Background: an overhead stirrer for lab glassware has a slim motor standing upright, with bare lead ends on its top. They need a cover.

Requirements:
1. The motor's body is 22 mm across and smooth. It has no threads at the top, and at least 20 mm of its length is free for the cover.
2. The leads turn sideways within 7 mm above the motor's end face and join a round cable 4 mm thick. The cable's bought grommet fits a 6 mm hole.
3. The stirrer's sleeve below is 29 mm across; the cover should not be wider.
4. Solvent drips from above must not enter. Gloved hands grip the cover to lift the stirrer.
5. The motor's heat must still get out.
6. 400 a year; it is in full view.

A turned aluminium cup suits this: it passes the motor's heat on, resists a gloved grip, and can be anodised black for a part in full view. At 400 a year a lathe needs no tooling.

The motor offers no threads, so the cup slips over it and is bonded. Its bore is 22.1 mm for a length of 20 mm, a thin and long glue gap. The outside is 24 mm, which leaves a wall of 0.95 mm there and keeps the cap slimmer than the sleeve.

Above the motor the bore steps in to 20 mm. That ledge rests on the motor's end and fixes the height. The room over it is 7.5 mm high, enough for the leads to turn. A closed 1.5 mm roof keeps drips out, and the 6 mm cable hole is in the side, 4 mm above the motor's end. The outside stays plain above the hole. Even a shallow groove round the cap, 7 mm above the motor's end, would start just where the cable hole ends, pass under the grommet's lip and could lead drips to the hole.

The part in CadQuery (millimetres):

```python
"""Motor cap, upright on the motor's axis. z = 0 lies 187 below the motor's upper end face."""

import cadquery as cq

MOTOR_D = 22
MOTOR_Z = 131
MOTOR_L = 56
CAP_Z, CAP_TOP, CAP_D, CAP_LEAD_Z, CAP_LEAD_TURN, CAP_HOLE = 167, 196, 24, 191, 150, 6

CAP_OUT = [(CAP_D / 2 - 0.3, CAP_Z), (CAP_D / 2, CAP_Z + 0.3), (CAP_D / 2, CAP_TOP - 0.4), (CAP_D / 2 - 0.4, CAP_TOP)]
CAP_IN = [(MOTOR_D / 2 + 0.05, CAP_Z), (MOTOR_D / 2 + 0.05, MOTOR_Z + MOTOR_L), (10, MOTOR_Z + MOTOR_L), (10, CAP_TOP - 1.5)]

lead_hole = (
    cq.Workplane("YZ", origin=(CAP_D / 2 - 4, 0, CAP_LEAD_Z))
    .circle(CAP_HOLE / 2)
    .extrude(4)
    .rotate((0, 0, 0), (0, 0, 1), CAP_LEAD_TURN)
)

cap = (
    cq.Workplane("XZ")
    .polyline([*CAP_OUT, (0, CAP_TOP), (0, CAP_IN[-1][1]), *CAP_IN[::-1]])
    .close()
    .revolve(360, (0, 0, 0), (0, 1, 0))
    .cut(lead_hole)
)

result = cap
```
